The hardest-worked pinion in our servo turns the output wheel. Measure downward from its upper end face, which runs 0.15 mm below a fixed steel bush.

- Pin: fixed, hardened, 2.01 mm across, through its whole length.
- Wheel that drives it: 2.5 mm thick, lying from 0 to 2.5, ground bore 5.50 mm, to be fixed to it.
- Output wheel: 32 teeth, module 0.5, 20°, shift −0.4, axis 10.5 mm away, from 2.9 to 7.6.
- Gear below on the same pin: its end face is at 7.8 and carries this pinion.
- Beside it from 2.9 down: a cup 9 mm across, axis 9.0 mm away.

At stall the output tooth pushes with 460 N and the wheel's tooth adds 190 N in nearly the same direction. Speed is about 400 rpm at most; there is grease. Make 3,000 a year.

With 10.5 mm between axes and 8 mm taken by the output wheel, the pitch radius is 2.5 mm: 10 teeth of module 0.5. The shift of +0.4 answers the wheel's −0.4 and thickens the roots. Tips shortened to 0.9 module keep a land of 0.2 mm.

The 460 N tooth load calls for a hard flank, so the steel is 16MnCr5, hobbed and case-hardened. Teeth run from 2.5 to 7.8 and overlap the output wheel's face at both ends.

Over the first 2.5 mm the tips are turned and ground to 5.535 mm and pressed into the wheel up to the step, 0.035 mm tight. One hobbing pass thus makes both the teeth and the seat.

The bore bears along all 7.8 mm, so 650 N comes to about 41 MPa on the pin. It is reamed to 2.03 mm before hardening, and no bore may end up smaller, because the press closes it slightly.

The model, in CadQuery:

```python
"""Third pinion, modelled upside down: its upper end face is at z = 0, and z runs downward in the servo."""

import cadquery as cq
from math import acos, cos, pi, radians, sin, tan

SHIFT = 0.4
BACKLASH = 0.015  # off the teeth of each gear
WHEEL_1_FACE = 0.8
WHEEL_2_FACE = 1.4
WHEEL_3_FACE = 2.5
GEAR_1_LEVEL = 23.4
TRAIN_TOP = 34.2
GEAR_GAP = 0.4
WHEEL_2_LEVEL = GEAR_1_LEVEL + WHEEL_1_FACE + GEAR_GAP
PINION_3_LEVEL = WHEEL_2_LEVEL + WHEEL_2_FACE + GEAR_GAP
PINION_3_LENGTH = TRAIN_TOP - PINION_3_LEVEL
SEAT_3 = 5.5
PRESS_3 = 0.035
PRESS = 0.01
SMALL_LEAD_IN = 0.15
EDGE = 0.1
PIN_SEAT = 2
PIN_D, PIN_PLAY = PIN_SEAT + PRESS, 0.02  # the pins are bought oversize for their reamed seats
PIN_BORE = PIN_D + PIN_PLAY  # reamed, and in the gears not honed after hardening

module, count = 0.5, 10
addendum = 0.9
pressure = radians(20)
pitch = module * count / 2
tip = pitch + module * (addendum + SHIFT)
root = pitch - module * (1.25 - SHIFT)


def polar(radius, angle):
    return radius * cos(angle), radius * sin(angle)


def flank_angle(radius):
    """Half the angle that an involute tooth takes up at that radius."""
    roll = acos(min(1, pitch * cos(pressure) / radius))
    thickness = module * (pi / 2 + 2 * SHIFT * tan(pressure)) - BACKLASH
    return thickness / (2 * pitch) + tan(pressure) - pressure - tan(roll) + roll


def gear_outline():
    """Involute teeth, the first of them on +x."""
    foot = pitch * cos(pressure)
    radii, step = (foot, (foot + tip) / 2, tip), 2 * pi / count
    half = flank_angle(foot)
    outline = cq.Workplane("XY").moveTo(*polar(root, -half))
    for k in range(count):
        middle = step * k
        rising, falling = [[polar(r, middle + side * flank_angle(r)) for r in radii] for side in (-1, 1)]
        outline = (
            outline.lineTo(*rising[0])
            .threePointArc(rising[1], rising[2])
            .threePointArc(polar(tip, middle), falling[2])
            .threePointArc(falling[1], falling[0])
            .lineTo(*polar(root, middle + half))
            .threePointArc(polar(root, middle + step / 2), polar(root, middle + step - half))
        )
    return outline.close()


def turned(profile):
    """A half section, as (radius, z) points, revolved about z."""
    return cq.Workplane("XZ").polyline(profile).close().revolve(360, (0, 0, 0), (0, 1, 0))


length = PINION_3_LENGTH
seat = SEAT_3 + PRESS_3
seat_length = WHEEL_3_FACE

land = seat / 2
result = (
    gear_outline()
    .extrude(length)
    .cut(turned([(land - SMALL_LEAD_IN, 0), (tip + 1, 0), (tip + 1, seat_length), (land, seat_length), (land, SMALL_LEAD_IN)]))
    .faces("<Z")
    .workplane(origin=(0, 0, 0))
    .cskHole(PIN_BORE, PIN_BORE + 2 * EDGE, 90)
)
```
